The tail of our toy quadcopter needs a small racing-car wing, in black. Origin at the craft's centre on the floor, x left, y aft, z up, in mm.

The roof offers two blind sockets, 2.2 across, at (±6, 20.3). Their floors are at z 23.2; the roof slopes, so their mouths run from z 25.7 in front to z 24 behind. A separate trim layer with clearance holes covers the roof there and gives no support. Its top slopes too, from z 27 in front of each hole to z 25.5 behind; on the centre line it reaches z 28.3 at y 18.7.

The rear propellers turn about upright axes at (±36.8, 36.8) with a radius of 30, and their tips run between z 28 and 30.5; keep clear of them. Nothing may stand above z 40.

When the craft flies into a door frame, the wing may be pushed rearward with 10 N at its top. We build 100,000 a year.

I mould wing and posts as one piece in black ABS, so nothing has to be joined but the two feet, glued in their sockets with 0.1 mm of room each side.

The propellers limit the width. At about 21.6 mm the wing leaves their tips roughly 1 mm. It is an arched sheet, 1.1 mm thick in the middle and about 0.9 mm near its ends, with its top at z 31, so it is stiffer than a flat strip and stays low over its sockets.

Height matters because of the push: 10 N acts 7 mm above the sockets' rear lips, so each post takes about 35 N mm. The posts are 2 mm at the foot and widen 1° a side toward the wing, which also lets them leave the tool. At the lip they are 2.03 mm across, and the stress is about 43 MPa. ABS yields near 40, so they may stay bent, and this needs a test.

CAD program (build123d, mm):

```python
"""Spoiler."""

from functools import cache
from math import radians, tan
from build123d import *

DRAFT = 1
FAR = 40  # reach of a cut that runs right through
SPOILER_FRONT = [(0, 18.7), (5.4, 18), (8.2, 16.6), (9.8, 15.3)]
SPOILER_SIDE = [(9.8, 15.3), (10.7, 17.5), (10, 21.5)]
SPOILER_REAR = [(10, 21.5), (5.4, 23.1), (0, 23.5)]
SPOILER_Z, SPOILER_SPAN, SPOILER_ARCH, SPOILER_T = 26.4, 24.4, 4.6, 1.1
SPOILER_CORNER, SPOILER_EDGE = 2.5, 0.3
STRUT_X, STRUT_Y, STRUT_D, STRUT_FOOT = 6, 20.3, 2, 23.2
STRUTS = [(STRUT_X, STRUT_Y), (-STRUT_X, STRUT_Y)]


def pin(at, tip, root, d, draft=DRAFT):
    """An upright boss or core pin, d across at the height of its tip and widening toward its root."""
    length = abs(root - tip)
    plane = Plane((*at, tip), z_dir=(0, 0, root - tip))
    return Solid.make_cone(d / 2, d / 2 + length * tan(radians(draft)), length, plane) if draft else Solid.make_cylinder(d / 2, length, plane)


def both_sides(half):
    """A run of points on +x and its mirror image, in order round the outline."""
    return half + [(-x, y) for x, y in reversed(half) if x]


def spoiler_arch(depth):
    """All that lies this deep or deeper under the spoiler's top."""
    with BuildPart() as arch:
        with BuildSketch(Plane.XZ.offset(-FAR)):
            with Locations((0, SPOILER_Z)):
                Ellipse(SPOILER_SPAN / 2 - 0.8 * depth, SPOILER_ARCH - depth)
        extrude(amount=FAR)
    return arch.part


@cache
def make_spoiler():
    with BuildPart() as spoiler:
        with BuildSketch(Plane.XY.offset(SPOILER_Z)) as plan:
            with BuildLine():
                Spline(*both_sides(SPOILER_FRONT[::-1]))
                Spline(*both_sides(SPOILER_REAR))
                for side in (1, -1):
                    ThreePointArc(*[(side * x, y) for x, y in SPOILER_SIDE])
            make_face()
            fillet(plan.vertices().group_by(Axis.Y)[0], 0.6)
            fillet(plan.vertices().group_by(Axis.Y)[-1], SPOILER_CORNER)
        extrude(amount=2 * SPOILER_ARCH, dir=(0, 0, 1))
        add(spoiler_arch(0), mode=Mode.INTERSECT)
        fillet(spoiler.faces().sort_by(Axis.Z)[-1].edges(), SPOILER_EDGE)
        add(spoiler_arch(SPOILER_T), mode=Mode.SUBTRACT)
        add([pin(at, STRUT_FOOT, SPOILER_Z + SPOILER_ARCH - SPOILER_T, STRUT_D) for at in STRUTS])
    return spoiler.part


result = make_spoiler()
```
